- Connects the lower end of a pole-mounted fuse cutout to the customer's conductor, at 200 A continuous.
- Datum: the joint face of a brass lug and the M8 bolt through it. The lug is 30 mm wide and ends 9 mm from the bolt toward the insulator. On the other side, a ledge overhangs the bar at 15 mm.
- In the way, toward the insulator: a steel seat from 35.5 mm on, standing 5.5 mm proud of the joint face, and the insulator's end from 44.5 mm on, 9 mm proud.
- At the free end sits a conductor clamp, 36 mm wide and 26 mm long, on an M8 bolt that can also take a cable lug. Its two tabs, 12 × 3 mm, lie 15 to 18 mm either side of the bolt and must stop it turning. Bolt head and washer need 7.3 mm on the insulator's side.
- Outdoors. 20,000 a year.

Copper strip, 36 × 2.5 mm, carries the current at 200 / 90 = 2.2 A/mm². Where the clamp's hole and notches narrow it, 51 mm² is left and the figure is 3.9, but only over 13 mm, with the clamp lying alongside.

Run straight on from the lug, the bar would hit the steel seat. So it bends outward by 36°, just past the lug's end. The arm then passes the seat by at least 9 mm and the insulator's end by more than 11 mm, which leaves room for the 7.3 mm of washer and bolt head. A right angle would clear them too, but would stand out from the lug by the arm's whole 60 mm and more; this stands out by about 38 mm.

The top end stops 11 mm above the post bolt, 4 mm short of the ledge. Notches of 13 × 3.5 mm in both edges take the clamp's tabs.

The bar is pierced, notched and bent in a progressive die, with an inside radius of one thickness.

The part in CadQuery (millimetres):

```python
"""Lower terminal bar.

The origin is on the axis of the bolt through the lug, midway through the bar's thickness.
The lug's joint face is at x = 1.25, and the insulator lies toward -z.
"""

from math import cos, radians, sin, tan
import cadquery as cq

M8_HOLE = 8.5
FOOT = 12  # the bar's top end stands 1 mm less than this above the bolt through the lug
BAR_W, BAR_T, BAR_END = 36, 2.5, 17
LOWER_BAR = (-11.5, 60, 234)
TAB_W = 12
TAB_T = 3


def polar(length, angle):
    return cq.Vector(length * cos(radians(angle)), length * sin(radians(angle)))


def clamp_place(knee, arm, angle):
    """On the middle of a bar at its clamp bolt, z toward the bolt's head."""
    return cq.Location((0, 0, knee), (0, 1, 0), -angle) * cq.Location((arm - BAR_END, 0, 0))


def terminal_bar(start, knee, arm, angle):
    half = BAR_T / 2
    miter = half * tan(radians(270 - angle) / 2)
    end = cq.Vector(0, knee) + polar(arm, angle)
    across = polar(half, angle + 90)
    bar = (
        cq.Workplane("XZ")
        .polyline([
            (-half, start),
            (half, start),
            (half, knee - miter),
            end + across,
            end - across,
            (-half, knee + miter),
        ])
        .close()
        .extrude(BAR_W / 2, both=True)
    )

    # the bend, with an inside radius of the bar's thickness
    bar = bar.edges(cq.selectors.NearestToPointSelector((-half, 0, knee + miter))).fillet(BAR_T)
    bar = bar.edges(cq.selectors.NearestToPointSelector((half, 0, knee - miter))).fillet(2 * BAR_T)

    # corners of both ends
    bar = bar.faces(">Z").edges("|X").fillet(3)
    bar = bar.edges(cq.selectors.ParallelDirSelector(cq.Vector(across.x, 0, across.y))).fillet(3)

    seat = (
        cq.Workplane("XY")
        .rarray(1, BAR_W, 1, 2)  # notches guide the clamp's tabs
        .box(TAB_W + 1, 2 * TAB_T + 1, 2 * BAR_T)
        .edges("|Z")
        .fillet(1.2)
        # for the clamp's M8 bolt, which also takes a cable lug
        .union(cq.Workplane("XY").circle(M8_HOLE / 2).extrude(BAR_T, both=True))
    )
    bar = bar.cut(cq.Workplane(obj=seat.val().moved(clamp_place(knee, arm, angle))))
    return bar.cut(cq.Workplane("YZ").circle(M8_HOLE / 2).extrude(BAR_T, both=True))


result = terminal_bar(FOOT - 1, *LOWER_BAR)
```
